- The pin stops a descending carriage at the end of its measuring run, then draws back to let it pass.
- All positions are from the front face of the small air cylinder that moves it, along the rod.
- Rod end: M4 thread, 8 mm deep; its face stands at 3.5 mm when withdrawn and moves out 10 mm.
- A plain polymer bush, bore 12 mm, sits from 10 to 30 mm and guides the pin.
- The carriage's edge passes at 32 mm. Withdrawn, the pin must clear it by at least 1 mm; out, it must catch at least 6 mm of it.
- Load: 208 N square to the pin, arriving at 50 mm/s.
- It is screwed in from its free end before the bush goes over it. 400 a year, run dry.

Turned from 303 stainless in one chucking, so that stud and body share an axis. The body is 11.94 mm thick, 0.06 mm under the bush's bore, and 26.5 mm long. Withdrawn, its tip is at 3.5 + 26.5 = 30 mm, flush with the bush and 2 mm short of the carriage. Out, it reaches 40 mm and catches 8 mm, while 16.5 mm stays in the bush. The bush therefore takes the side load, not the cylinder's thin rod.

If all 208 N act at the very tip, 10 mm from the bush, bending is 2,080 N mm over a section modulus of 167 mm³, or 12 MPa. That is the load at rest; the arrival at 50 mm/s adds a blow. Were all 208 N weight, 21 kg would bring 27 N mm. 303 yields at about 205 MPa, which takes 3,400 N at the tip, and 0.02 mm of give is enough to keep the blow below that. The polymer bush gives several times as much, so plain 303 is ample.

The M4 stud is 6 mm long, with a relief at its shoulder so that the body seats squarely on the rod. A screwdriver slot 1.6 mm wide is milled across the tip, because the round body offers no grip. The tip's rim has a 0.5 mm chamfer.

The model, in CadQuery:

```python
"""Stopper pin. z = 0 is its shoulder on the rod's face, 3.5 mm out from the cylinder's front face when withdrawn; z runs toward the free end."""

import cadquery as cq

PITCH = {2: 0.4, 2.5: 0.45, 3: 0.5, 4: 0.7, 5: 0.8, 6: 1, 8: 1.25}
RELIEF_W = {0.5: 1.1, 0.7: 1.6, 0.8: 1.6, 1: 2, 1.25: 2.5}  # by pitch
DRIVER_SLOT = (1.6, 1.5)  # for a screwdriver: width, depth

STOPPER_THREAD, STOPPER_REACH = 4, 3.5
STOPPER_PIN_D, STOPPER_WALL = 12, 30


def relief(size):
    """Diameter and width of the groove in which an outside thread runs out."""
    pitch = PITCH[size]
    return round(size - 1.5 * pitch, 1), RELIEF_W[pitch]


def stud(size, length, shoulder=0):
    """Half section of a threaded stud under a shoulder, from the axis at its tip: chamfer, thread and relief."""
    r, (neck, width), tip = size / 2, relief(size), shoulder - length
    return [(0, tip), (neck / 2, tip), (r, tip + r - neck / 2), (r, shoulder - width), (neck / 2, shoulder - width), (neck / 2, shoulder)]


r, tip = STOPPER_PIN_D / 2 - 0.03, STOPPER_WALL - STOPPER_REACH
pin = (
    cq.Workplane("XZ")
    .polyline(stud(STOPPER_THREAD, 1.5 * STOPPER_THREAD) + [(r, 0), (r, tip - 0.5), (r - 0.5, tip), (0, tip)])
    .close()
    .revolve(360, (0, 0, 0), (0, 1, 0))
)
slot = (
    cq.Workplane("XY", origin=(0, 0, tip))
    .rect(STOPPER_PIN_D, DRIVER_SLOT[0])
    .extrude(-DRIVER_SLOT[1])
)

result = pin.cut(slot)
```
